- Foot of a small desktop robot arm: it carries the turning upper works, their servo and five legs. 150 a year, for classrooms.
- Datum: turning axis, desk at z = 0.
- Turret disc, 62 mm across: underside at z = 38, with a groove 1.6 deep from radius 24.3 to 26.4. It presses down with 3.3 N at one edge.
- Servo, shaft up on the axis: case 22.6 × 12, from x = −6 to 16.6. Tabs 32 long and 2.5 thick, top at z = 27.5, holes 27.6 apart. The case reaches 18.3 below that. Its lead leaves at the −x end, z = 12.7. Stall 0.18 N m.
- Five legs at 72°, the first on +x: 12 × 9 shoulders stop at radius 56. Their 45°-flanked tongues, 6.4 wide, reach radius 33. Barbed prongs, 4.8 across, catch at radius 24.
- Three more leads come down from the turret, which turns ±85°. All four leave toward −x, with plugs 7.8 × 2.6 × 14.

The base must hold a servo upright, guide a turning disc and let leads be laid inside it. It is printed in PLA on its 90 mm flange, so the thrust face and the servo's ledges are flat top layers.

The drum is 60 mm across with a 2 mm wall. Its rim widens inward on a 45° slope, which needs no support, and carries a ring from radius 24.6 to 26.2. That leaves 0.2 mm to the groove's outer wall.

Two posts hold the tabs at z = 25. The cradle is open on one side, and the post at the lead's end is a hook. The servo goes down 5.5 mm off its place, then slides in with its lead attached.

The leg sockets have the tongues' 45° flanks, and steps in the floor catch the barbs. On the port side the floor inside radius 24 is open round the cradle, so the lead loop can be seen and tied to an anchor from below. The leads leave by a 12 mm arched port between two sockets.

The part in build123d (millimetres):

```python
"""Base."""

import math
from build123d import *

SERVO_L, SERVO_W, SERVO_END = 22.6, 12, 6
SERVO_MID = SERVO_L / 2 - SERVO_END
TAB_SPAN, TAB_T, TAB_PITCH = 32, 2.5, 27.6
TAB_HOLES = [(SERVO_MID - TAB_PITCH / 2, 0), (SERVO_MID + TAB_PITCH / 2, 0)]
LEAD_Z, CORE_D = -14.8, 1.2
HORN_FACE = 11.9
POCKET_PLAY = 0.2
RUN_GAP = 0.3
LEAD_IN = 0.4
SMALL_PILOT = 1.6
SMALL_L = 8
LEGS = 5
FLANGE_D, FLANGE_T, DRUM_D, DRUM_H, DRUM_WALL, FOOT_R, SOCKET_BLEND = 90, 2, 60, 38, 2, 8, 3
SLOT_R, SLOT_W, SLOT_ARC = 39.5, 3.4, 26
PORT_W, PORT_H, PORT_RIM, PORT_OUT, PORT_BLEND = 12, 18, 2, 31.5, 1.2
SOCKET_END, SOCKET_START, LEG_W, LEG_H, LEG_EDGE = 56, 32.5, 12, 9, 2.6
GROOVE_W = 3.4
TONGUE_FOOT, TONGUE_W, TONGUE_NECK = 4, 6.6, 6.4
PRONG_END = 21.5
CATCH_R = 24
BARB_ROOM = 7.2
CRADLE_WALL = 2.4
POST_SIDE = 3
ANCHOR_X, ANCHOR_W, ANCHOR_TOP, ANCHOR_NOTCH = -21, 4, 5.2, 1.4
TIE_W = 2.5
RING_IN = 24.6
RING_OUT = 26.2
RING_H = 1.2
SPLINE_SPARE = 0.2  # the base horn stops short of its spline's end; its centre screw is run in until the disc no longer rocks
DISC_Z = DRUM_H
HORN_SEAT = 1.6
UP = (Align.CENTER, Align.CENTER, Align.MIN)
DOWN = (Align.CENTER, Align.CENTER, Align.MAX)


def servo_outline(length=SERVO_L, play=POCKET_PLAY):
    with BuildSketch() as outline:
        with Locations((SERVO_MID, 0)):
            Rectangle(length + 2 * play, SERVO_W + 2 * play)
    return outline.sketch


def flared(sketch_at, plane):
    """A lead-in: the outline widens toward the plane, from below it."""
    with BuildPart() as mouth:
        loft([plane.offset(-LEAD_IN) * sketch_at(0).face(), plane * sketch_at(LEAD_IN).face()], ruled=True)
    return mouth.part


def pilot_hole(depth=SMALL_L - TAB_T + 1):
    """For the 2 mm self-tapping screws, with a lead-in."""
    with BuildPart() as pilot:
        Cylinder(SMALL_PILOT / 2, depth, align=DOWN)
        Cone(SMALL_PILOT / 2, SMALL_PILOT / 2 + 0.3, 0.3, align=DOWN)
    return pilot.part


def servo_mouth(plane):
    return flared(lambda more: servo_outline(play=POCKET_PLAY + more), plane)


def leg_section(width, height, edge):
    with BuildSketch() as section:
        Rectangle(width, height, align=(Align.CENTER, Align.MIN))
        fillet(section.vertices().group_by(Axis.Y)[-1], edge)
    return section.sketch


def tongue_section(top, play=0.0, grip=0.0):
    """An octagon with a keel: its 45 degree flanks wedge it up, down and sideways, and print without support."""
    foot, wide, keel = ((w - play) / 2 for w in (TONGUE_FOOT, TONGUE_W, GROOVE_W))
    rise, out = (TONGUE_W - TONGUE_FOOT) / 2, (play + grip) / 2
    half = [(foot + out, 0), (wide, rise - out), (wide, TONGUE_NECK - (wide - keel) + out), (keel, TONGUE_NECK + out), (keel, top)]
    with BuildSketch() as section:
        Polygon(*half, *[(-y, z) for y, z in half[::-1]], align=None)
    return section.sketch


def arch(width, top):
    with BuildSketch() as outline:
        with Locations((0, FLANGE_T)):
            Rectangle(width, top - width / 2 - FLANGE_T, align=(Align.CENTER, Align.MIN))
        with Locations((0, top - width / 2)):
            Circle(width / 2)
    return outline.sketch


BASE_TABS = DISC_Z + HORN_SEAT - HORN_FACE - SPLINE_SPARE


def cradle_outline():
    with BuildSketch() as outline:
        with Locations((SERVO_MID, 0)):
            RectangleRounded(TAB_SPAN + 1, SERVO_W + 2 * (POCKET_PLAY + CRADLE_WALL), 3)
    return outline.sketch


r, bore, ledge = DRUM_D / 2, DRUM_D / 2 - DRUM_WALL, BASE_TABS - TAB_T
turns = [Rot(0, 0, k * 360 / LEGS) for k in range(LEGS)]
socket = leg_section(LEG_W, LEG_H, LEG_EDGE)
with BuildPart() as base:
    with BuildSketch(Plane.XZ.rotated((0, 0, 180))) as profile:
        Polygon((0, 0), (SOCKET_END + 4, 0), (SOCKET_END + 4, FLANGE_T), (r, FLANGE_T), (r, DRUM_H), (0, DRUM_H), align=None)
        fillet(profile.vertices().sort_by_distance((r, FLANGE_T))[0], FOOT_R)
    revolve(axis=Axis.Z)
    # leg sockets, blended into drum and flange
    add([extrude(turn * (Plane.YZ.offset(bore) * socket), SOCKET_END - bore, mode=Mode.PRIVATE) for turn in turns])
    fillet([e for e in base.edges(Select.NEW) if e.center().Z > 1 and math.hypot(e.center().X, e.center().Y) < SOCKET_END - 1], SOCKET_BLEND)
    with BuildSketch() as plan:
        Circle(FLANGE_D / 2)
        with PolarLocations(SOCKET_END / 2, LEGS):
            Rectangle(SOCKET_END, LEG_W)
        fillet([v for v in plan.vertices() if math.hypot(v.X, v.Y) < SOCKET_END - 1], 1)
    extrude(amount=DRUM_H, mode=Mode.INTERSECT)
    # the cable port and its rim, between two sockets
    extrude(Plane.YZ.offset(-PORT_OUT) * arch(PORT_W + 2 * PORT_RIM, PORT_H + PORT_RIM), 6)
    fillet([e for e in base.edges(Select.NEW) if e.center().Z > FLANGE_T + 1], PORT_BLEND)
    with Locations((0, 0, FLANGE_T)):
        Cylinder(bore, DRUM_H, align=UP, mode=Mode.SUBTRACT)
    # the rim widens inward as a thrust face, and carries the ring that centres the turret
    with BuildSketch(Plane.XZ) as rim:
        with Locations((0, DRUM_H)):
            Polygon((RING_IN, RING_H), (RING_IN, -1), (bore, RING_IN - bore - 1), (bore, 0), (RING_OUT, 0), (RING_OUT, RING_H), align=None)
        chamfer(rim.vertices().group_by(Axis.Y)[-1], LEAD_IN)
    revolve(axis=Axis.Z)
    extrude(Plane.YZ.offset(-SLOT_R) * arch(PORT_W, PORT_H), SLOT_R - bore + 3, mode=Mode.SUBTRACT)
    for turn in turns:
        extrude(turn * (Plane.YZ.offset(SOCKET_START) * tongue_section(LEG_H + SOCKET_BLEND)), SOCKET_END, mode=Mode.SUBTRACT)
    # ways in the floor for the legs' prongs; their barbs spring out behind the step
    with BuildSketch():
        with PolarLocations(CATCH_R, LEGS):
            Rectangle(SOCKET_START + 1 - CATCH_R, TONGUE_FOOT, align=(Align.MIN, Align.CENTER))
            Rectangle(CATCH_R + 0.7 - PRONG_END, BARB_ROOM, align=(Align.MAX, Align.CENTER))
    extrude(amount=FLANGE_T, mode=Mode.SUBTRACT)
    # the floor is open on both sides of the cradle, so that the leads are laid and tied in view from below
    with BuildSketch():
        Circle(CATCH_R)
        Rectangle(CATCH_R, DRUM_D, align=(Align.MIN, Align.CENTER), mode=Mode.SUBTRACT)
        add(cradle_outline(), mode=Mode.SUBTRACT)
    extrude(amount=FLANGE_T, mode=Mode.SUBTRACT)
    # anchor across that opening: a cable tie goes round it in a notch, and takes any pull on the leads
    with Locations((-bore, 0)):
        Box(bore - SERVO_END - POCKET_PLAY, ANCHOR_W, ANCHOR_TOP, align=(Align.MIN, Align.CENTER, Align.MIN))
    with Locations((ANCHOR_X, 0)):
        Box(TIE_W + 2 * RUN_GAP, ANCHOR_W, ANCHOR_NOTCH, align=UP, mode=Mode.SUBTRACT)
    # curved slots, which would take 3 mm hold-down screws; the arm stands without them
    with BuildSketch():
        for k in range(LEGS):
            if k != LEGS // 2:
                SlotArc(Edge.make_circle(SLOT_R, start_angle=(k + 0.5) * 360 / LEGS - SLOT_ARC / 2, end_angle=(k + 0.5) * 360 / LEGS + SLOT_ARC / 2), SLOT_W)
    extrude(amount=FLANGE_T + 2, mode=Mode.SUBTRACT)
    # cradle of the base servo: two posts and a back wall; the servo slides in from the open side
    with BuildPart() as cradle:
        extrude(Plane.XY.offset(FLANGE_T) * cradle_outline(), ledge - FLANGE_T)
        with BuildSketch(Plane.XY.offset(FLANGE_T)):
            add(servo_outline())
            face, mouth = SERVO_MID + SERVO_L / 2 + POCKET_PLAY, -SERVO_W / 2
            Polygon((-SERVO_END - POCKET_PLAY, LEAD_IN - POST_SIDE), (-SERVO_END - POCKET_PLAY - LEAD_IN, -POST_SIDE), (-TAB_SPAN / 2, -POST_SIDE), (-TAB_SPAN / 2, -SERVO_W),
                    (face + 1, -SERVO_W), (face, mouth), align=None)
        extrude(amount=ledge, mode=Mode.SUBTRACT)
        add(servo_mouth(Plane.XY.offset(ledge)), mode=Mode.SUBTRACT)
        with BuildSketch(Plane.YZ):  # the post at the lead's end is a hook, open to that side
            eaves = BASE_TABS + LEAD_Z + CORE_D
            Polygon((POST_SIDE, FLANGE_T), (POST_SIDE, eaves), (-POST_SIDE, eaves + 2 * POST_SIDE), (-POST_SIDE, FLANGE_T), align=None)
        extrude(amount=-TAB_SPAN / 2, mode=Mode.SUBTRACT)
        with BuildSketch(Plane.XZ):  # cooling window in the back wall
            with Locations((SERVO_MID, FLANGE_T)):
                Polygon((-9, 0), (9, 0), (9, 9), (0, 19), (-9, 9), align=None)
        extrude(amount=-SERVO_W, mode=Mode.SUBTRACT)
    with Locations(*[(x, y, ledge) for x, y in TAB_HOLES]):
        add(pilot_hole(), mode=Mode.SUBTRACT)

result = base.part
```
